- Needed: the roof of a robot's equipment tub, under a flat load deck that carries 300 kg.
- Datum: middle of the base; x right, y forward.
- Side walls 2.28 mm thick, outer faces at x = ±135, carry it. Each has a 20 mm tab on top at y = −294 and 260. Ribs outside them support it as far as x = ±183.
- The deck is screwed down with M6 from above at x = ±172, y = −265, −45, 170, and at x = ±50, y = −296, 274.
- A hatch, x ±158, y −272 to 225, closes on it with M6 at x = ±148, y = −245, −20, 198, and a foam seal 6 mm wide.
- An equipment tray 258 mm wide must lift out through it.
- A 6 mm hex key must reach screws below at x = ±160, y = −104.
- Rain gets into the hatch's seam. 200 a year.

Deck and hatch both need threads at one level, and the hatch needs a flat sealing face. A single flat sheet gives both, so all sixteen M6 clinch nuts sit in this plate, in 8.7 mm holes.

It is laser-cut S355, 2.28 mm thick, 366 × 614 mm. The thickness matches the walls it is welded to. The deck bears on it mainly over walls and ribs, so it hardly has to span under the payload.

The opening is 262 × 469 mm, which passes the 258 mm tray with 2 mm a side. That leaves a border 52 mm wide along each side, enough for the seal next to the opening, then the hatch's nuts, then the deck's.

Four slots drop over the walls' tabs and place the plate for welding. Two 12 mm holes let the hex key through, and drain the hatch's seam outside the tub.

CAD program (FreeCAD, mm):

```python
"""Top plate. Roofs the tub. All the deck's and the hatch's nuts are in this one flat sheet, and the hatch seals on it.."""

import math
import FreeCAD as App
import Part
from FreeCAD import Vector

FRAME_T = 2.28
CLINCH_HOLE = {4: 5.4, 5: 6.4, 6: 8.7}
GAP = 0.3
WELD_LAND = 4
SIDE_SCREW_X, SIDE_SCREW_Y = 172, (-265, -45, 170)
END_SCREW_X, END_SCREW_Y = 50, (-296, 274)
WELL_X, WELL_Y, WELL_R = 131, (-258, 211), 12  # the frame's opening under the hatch
HATCH_SCREW_X = 148
HATCH_SCREW_Y = (-245, -20, 198)
DRIVER_HOLE = 12
TUB_X = 135
TOP_X = 183
TUB_REAR = -312
TUB_FRONT = 302
TENON_W = 20
TENON_PLAY = 0.2
TOP_TENON_Y = (-294, 260)
AXLE_Y = -22
ARM_W = 35
ARM_AXLE = 127
ARM_SPRING = 210
ARM_BUMP = 5
PIVOT_Y = AXLE_Y + ARM_AXLE
PIVOT_TUBE_X = TUB_X + 1
PIN_COLLAR = (37.7, 3)
BUSH_FLANGE = (39, 3.5)
PIN_X = PIVOT_TUBE_X + PIN_COLLAR[1]
ARM_X = PIN_X + BUSH_FLANGE[1] + (ARM_W + GAP) / 2
_BUMP = math.radians(ARM_BUMP)
ROD_Y = PIVOT_Y - ARM_SPRING * math.cos(_BUMP)
SIDES = (1, -1)  # right, left


def both_sides(points):
    return [(side * x, y) for side in SIDES for x, y in points]


def plan_block(x, ends, r):
    rear, front = ends
    block = Part.makeBox(2 * x, front - rear, FRAME_T, Vector(-x, rear, 0))
    corners = [e for e in block.Edges if e.BoundBox.ZLength > FRAME_T / 2]
    return block.makeFillet(r, corners)


def holes(points, diameter):
    return [Part.makeCylinder(diameter / 2, FRAME_T, Vector(x, y, 0)) for x, y in points]


DECK_SCREWS = both_sides([(SIDE_SCREW_X, y) for y in SIDE_SCREW_Y] + [(END_SCREW_X, y) for y in END_SCREW_Y])
HATCH_SCREWS = both_sides([(HATCH_SCREW_X, y) for y in HATCH_SCREW_Y])

plate = plan_block(TOP_X, (TUB_REAR, TUB_FRONT), WELD_LAND)
cuts = [plan_block(WELL_X, WELL_Y, WELL_R)]
slot_x, slot_y = FRAME_T + TENON_PLAY, TENON_W + TENON_PLAY
for x, y in both_sides([(TUB_X - FRAME_T / 2, y) for y in TOP_TENON_Y]):
    cuts.append(Part.makeBox(slot_x, slot_y, FRAME_T, Vector(x - slot_x / 2, y - slot_y / 2, 0)))
cuts += holes(DECK_SCREWS + HATCH_SCREWS, CLINCH_HOLE[6])
cuts += holes(both_sides([(ARM_X, ROD_Y)]), DRIVER_HOLE)  # for the key, and to drain the hatch's seam into the wheel wells

result = plate.cut(cuts)
Part.show(result)
```
